A sorptive probe is heated in a stream of helium to release its sample. This part is the chamber round the probe. Heights are from the probe's seat, which is its top face.

- The probe has an 8 mm collar, a 6.4 mm shank down to −10, and a 3 mm tip down to −71.5.
- A 6 × 1.5 mm fluoroelastomer O-ring must seal on the shank.
- The holder above has a 16.1 mm bore, opened to 20.5 mm from −4 upwards. An M4 set screw presses in at −8.
- An aluminium heater block, bore 16.1 mm, surrounds it from −76 to −30 at 250 °C. Its M4 set screw points in at −50, and the block must not drop when heat slackens the screw.
- M5 gas fittings with flat 7.5 mm washers: inlet from the side at −25, outlet from below at −86.
- The heater gives 60 W. 150 a year.

Hot sample vapour touches the bore, so the liner is 316 stainless, turned from bar and passivated.

A 20 mm flange sits in the holder's step, and the 16 mm body hangs below it. The bore is 6.6 mm to −42 and then 4.2 mm, which keeps the gas close to the tip. The O-ring's groove is 9 mm across, so on a 6.4 mm shank the ring is squeezed from 1.5 to 1.3 mm, or 13 %.

The seal must stay cooler than the oven. Between −20 and −13 the body is necked to 9 mm, a 1.2 mm wall with 29 mm² of steel. At 190 K across 7 mm it passes 0.016 × 29 × 190 / 7 = 13 W. The full section would pass over 70 W, more than the heater gives. The seal's temperature is still to be tested.

A groove 1 mm deep and 4.5 mm wide takes the block's set screw, so the block hangs even when the screw is slack. A flat at the inlet seats its washer.

CAD program (OpenSCAD, mm):

```openscad
// Oven liner. z = 0 is the seat for a probe's collar. An O-ring seals on the shank, and a thin neck keeps the heat from it. The block hangs by its set screw in a groove, hot or cold.

$fn = 96;
eps = 0.01;

OVEN_SEAT = 544;
OVEN_BORE = 6.6;
SEAL_GROOVE = [9, -5, -3];
// the block's set screw, and the radius and width of the liner's groove that it stands in
OVEN_SCREW_Z = 494;
BLOCK_GROOVE = [7, 4.5];

low = 458 - OVEN_SEAT;

// A cylinder of diameter d from a to b along z.
module bore(a, b, d) {
    translate([0, 0, a]) cylinder(h = b - a, d = d);
}

// A hole down from z = 0, with the drill's point below its depth.
module drilled(d, depth) {
    rotate_extrude()
        polygon([[0, eps], [0, -depth - 0.3 * d], [d / 2, -depth], [d / 2, eps]]);
}

difference() {
    rotate_extrude()
        polygon([
            [0, low], [7.5, low], [8, low + 0.5], [8, -20], [4.5, -20], [4.5, -13],
            [8, -13], [8, -4], [10, -4], [10, 0], [0, 0]
        ]);

    rotate_extrude()
        translate([BLOCK_GROOVE[0], OVEN_SCREW_Z - OVEN_SEAT - BLOCK_GROOVE[1] / 2])
            square([8 - BLOCK_GROOVE[0] + eps, BLOCK_GROOVE[1]]);

    bore(low - eps, eps, 4.2);
    drilled(OVEN_BORE, 42);
    bore(SEAL_GROOVE[1], SEAL_GROOVE[2], SEAL_GROOVE[0]);
    bore(low - eps, low + 6, 5);

    // the seat of the inlet's sealing washer
    translate([7, -8, -30.5]) cube([1 + eps, 16, 10.5 + eps]);
    translate([0, 0, 519 - OVEN_SEAT]) rotate([0, 90, 0]) bore(0, 8 + eps, 5);
}
```
